- A pendulum arm: it swings a battery pack below a climbing robot, ±60° at 1.1 Hz.
- Datum: pivot axis, on the face of the gear that drives the arm.
- Gear: M3 threads at radius 29, 45° below the horizontal; 3 mm dowels at radius 14, upper right and lower left at 45°. A 6.92 mm shaft passes through.
- Pack: four blocks side by side, 68 wide, 46 high, 0.2 kg, centred 368 mm below the pivot.
- Housing: 12 mm in front of the datum face; two 1.6 mm cores must curl between it and the arm.
- Wall: 12 mm behind.
- Buffers meet the arm's top on straight flanks, 20.8 mm from the axis, widening downward at 21°.
- Loads: 1.42 N m drive; 26 N sideways at the pack on a buffer; 3 g when held level.
- 5 a year.

The arm must be light, tough in a knock and stiff toward the wall. Polycarbonate, milled from sheet in one set-up, does that; acrylic would crack on the buffers.

It is 406 mm long and flat behind, to lie on the gear. The shank is 12.7 wide and 8 deep. A buffer strike gives 26 × 325 / 215 mm³ = 39 MPa, against about 60 at yield. Held level at 3 g it sees 5.9 × 325 / 135 = 14 MPa.

Depth costs room at both ends. The root is 5 mm deep, which leaves 7 mm for the cores. Behind the pack it is 3 mm, which keeps the cells close to the wall. Long ramps join the depths, because a step would gather stress.

The root fans out at 21° to give the buffers their flanks and to reach the screws. Its 3 mm dowel holes take the torque, and the 3.4 mm screw holes only clamp. Two bars, 64 × 10, back the pack.

The part in build123d (millimetres):

```python
"""Tail."""

import math
from build123d import *

SIDES = (-1, 1)
M3_CLEAR = 3.4
GEAR_BORE = 7
ROOT_SCREW_R = 29
ROOT_SCREWS = [(s * ROOT_SCREW_R * math.sqrt(0.5), -ROOT_SCREW_R * math.sqrt(0.5)) for s in SIDES]
TAIL_DOWEL_D = 3
TAIL_DOWEL_R = 14
TAIL_DOWELS = [(s * TAIL_DOWEL_R * math.sqrt(0.5),) * 2 for s in SIDES]
TAIL_W = 12.7
ROOT_T, SHANK_T, SEAT_T = 5, 8, 3  # depths
ROOT_RAMP, SEAT_RAMP = (-25, -42), (-338, -258)  # the thin and the thick end of each
TAIL_L, TAIL_HEAD = 406, 15
TAIL_END = TAIL_HEAD - TAIL_L
ROOT_R, ROOT_TOP_W, ROOT_FLARE, ROOT_CORNER, TAIL_FILLET = 38, 33, 21, 6, 6
PACK_BAR_W, PACK_BAR_H, PACK_BAR_TOP, PACK_BAR_R = 64, 10, -342, 2  # two bars behind the pack


def corners(sketch, *spots):
    """The corners of a sketch that lie nearest to the spots."""
    return [sketch.vertices().sort_by_distance((x, y, 0))[0] for x, y in spots]


def both(*spots):
    return [(s * x, y) for x, y in spots for s in SIDES]


def tail_outline():
    flare = math.tan(math.radians(ROOT_FLARE))
    wide = lambda y: ROOT_TOP_W / 2 + flare * (TAIL_HEAD - y)
    with BuildSketch() as plate:
        Polygon((wide(TAIL_HEAD), TAIL_HEAD), (-wide(TAIL_HEAD), TAIL_HEAD), (-wide(-2 * ROOT_R), -2 * ROOT_R), (wide(-2 * ROOT_R), -2 * ROOT_R), align=None)
        Circle(ROOT_R, mode=Mode.INTERSECT)
        fillet(plate.vertices(), ROOT_CORNER)
        Rectangle(TAIL_W, -TAIL_END, align=(Align.CENTER, Align.MAX))
        with Locations((0, PACK_BAR_TOP - PACK_BAR_H / 2), (0, TAIL_END + PACK_BAR_H / 2)):
            RectangleRounded(PACK_BAR_W, PACK_BAR_H, PACK_BAR_R)
        fillet(corners(plate, *both(*[(TAIL_W / 2, y) for y in (-ROOT_R, PACK_BAR_TOP, PACK_BAR_TOP - PACK_BAR_H, TAIL_END + PACK_BAR_H)])), TAIL_FILLET)
    return plate.sketch


TAIL_ENDS = [(ROOT_T, ROOT_RAMP, TAIL_HEAD), (SEAT_T, SEAT_RAMP, TAIL_END)]

outline = tail_outline()
with BuildPart() as tail:
    extrude(outline, amount=SHANK_T)
    for t, (thin, thick), end in TAIL_ENDS:
        with BuildSketch(Plane.YZ):
            Polygon((end, t), (thin, t), (thick, SHANK_T), (end, SHANK_T), align=None)
        extrude(amount=PACK_BAR_W, both=True, mode=Mode.SUBTRACT)
    with Locations(ROOT_SCREWS):
        Hole(M3_CLEAR / 2)
    with Locations(TAIL_DOWELS):
        Hole(TAIL_DOWEL_D / 2)
    Hole(GEAR_BORE / 2)

result = tail.part
```
